A nylon line, 0.5 mm thick, has to turn corners inside a narrow housing, and this roller leads it round. It runs on a fixed steel pin of 2 mm diameter between walls 3.2 mm apart, and the tightest place leaves it a round recess of 4.2 mm diameter. The line's centre must run 1.9 mm from the pin's axis. The line pulls with 10 N, or 21 N in an overload, and turns through as much as 165°. It creeps to and fro by 8.6 mm a stroke, dry and at room temperature. The yearly need is 120.

The worst turn loads the roller with 2 × 10 × sin 82.5° = 20 N. Spread over a 2 mm pin and a width of 2.8 mm, that is 3.5 MPa, and about 7.5 MPa in an overload. Nylon bears this dry at such slow speed and is kind to the line, so no bearing is needed.

The diameter is 3.8 mm, which leaves 0.2 mm all round in the recess. The groove has the line's own curve doubled, 0.5 mm radius, and its bottom measures 3.3 mm across. This puts the line's centre at 1.9 mm, half sunk below the rim. With a 2.1 mm bore, 0.6 mm of nylon remains under the groove.

Turning from rod gives bore and groove in one setting, round and true to each other, which a print at this size would not.

The model, in CadQuery:

```python
"""Guide roller."""

import cadquery as cq

PLAY = 0.2
HOUSING_W = 8
HOUSING_SIDE = 2.4
HOUSING_GAP = HOUSING_W - 2 * HOUSING_SIDE
WHEEL_BORE, GROOVE_R = 2.1, 0.5  # bore diameter, groove radius
ROLLER_D, ROLLER_ROOT, ROLLER_W = 3.8, 3.3, HOUSING_GAP - 2 * PLAY
diameter = ROLLER_D
root = ROLLER_ROOT
width = ROLLER_W

groove = (
    cq.Workplane("XZ")
    .moveTo(root / 2 + GROOVE_R, 0)
    .circle(GROOVE_R)
    .revolve(360, (0, 0, 0), (0, 1, 0))
)

result = (
    cq.Workplane("XY")
    .cylinder(width, diameter / 2)
    .faces(">Z")
    .workplane()
    .hole(WHEEL_BORE)
    .cut(groove)
)
```
